This part rides on a linear axis's carriage and interrupts the light beams of three fork sensors on the axis's body: two limits and one home.

All sizes are from the midpoint between two M3 threads, 20 mm apart along the travel, in the carriage's side:
- The carriage's top, onto which another plate is bolted, is 6 mm above.
- The sensors' slots are 5 mm wide, centred 7 mm out from the carriage's side. They open upward 27.5 mm below the threads, and their floors are 36.5 mm below.
- After a limit trips, the axis may run on for 12 mm and squeeze a buffer by 4 mm more. The limit must stay tripped all that way.

Speed 500 mm/s, indoors. 600 pieces a year.

The flag has to step out from the carriage and hang down into a narrow slot. One strip of 1.5 mm mild steel with two bends does that. It is laser-cut, so it needs no tool, then bent and blackened, which also keeps reflections down.

The blade's middle is 7 mm out, which leaves 1.75 mm on each side in the 5 mm slot. Its tip is 35 mm below the screws: 7.5 mm inside the fork and 1.5 mm off its floor.

The blade is 16 mm wide, the sum of 12 mm run-on and 4 mm squeeze, so a tripped limit stays tripped to the end. Above the sensors the sheet widens to 28 mm for the two screws; this shoulder passes 1.5 mm over the forks. The top edge is 5 mm above the screws, 1 mm short of the plate that is bolted on there.

The model, in CadQuery:

```python
"""Flag. x points away from the carriage's side; the origin lies between its screws."""

import cadquery as cq

BRAKING_WAY = 12
RING_GIVE = 4  # the buffer can be squeezed so far before metal meets metal
CLEARANCE = {3: 3.4, 4: 4.5, 5: 5.5, 6: 6.6}
BEAM_OUT = 7
FLAG_T = 1.5
FLAG_R = 1.5
FLAG_W = 28
FLAG_PITCH = 20
FLAG_TOP, FLAG_STEP, FLAG_WAIST, FLAG_TIP = 5, -8, -26, -35  # heights from its screws
FLAG_BLADE = BRAKING_WAY + RING_GIVE  # a tripped limit stays tripped right up to the stop


def both_halves(half):
    """A closed outline from its half that starts and ends on the centre line, counterclockwise."""
    return [*half[1:-1], *[(-u, w) for u, w in reversed(half[1:-1])]]


step = FLAG_STEP + FLAG_T
blade_in, blade_out = BEAM_OUT - FLAG_T / 2, BEAM_OUT + FLAG_T / 2

flag = (
    cq.Workplane("XY")
    .polyline([
        (0, FLAG_TOP), (0, FLAG_STEP), (blade_in, FLAG_STEP), (blade_in, FLAG_TIP),
        (blade_out, FLAG_TIP), (blade_out, step), (FLAG_T, step), (FLAG_T, FLAG_TOP),
    ])
    .close()
    .extrude(FLAG_W / 2, both=True)
)
for x, y, r in [
    (0, FLAG_STEP, FLAG_R + FLAG_T),
    (FLAG_T, step, FLAG_R),
    (blade_in, FLAG_STEP, FLAG_R),
    (blade_out, step, FLAG_R + FLAG_T),
]:
    flag = flag.edges(cq.selectors.NearestToPointSelector((x, y, 0))).fillet(r)

outline = (
    cq.Workplane("ZY")
    .polyline(both_halves([(0, FLAG_TIP), (FLAG_BLADE / 2, FLAG_TIP), (FLAG_BLADE / 2, FLAG_WAIST), (FLAG_W / 2, FLAG_WAIST), (FLAG_W / 2, FLAG_TOP), (0, FLAG_TOP)]))
    .close()
    .pushPoints([(-FLAG_PITCH / 2, 0), (FLAG_PITCH / 2, 0)])
    .circle(CLEARANCE[3] / 2)
    .extrude(2 * BEAM_OUT, both=True)
)

result = flag.intersect(outline)
```
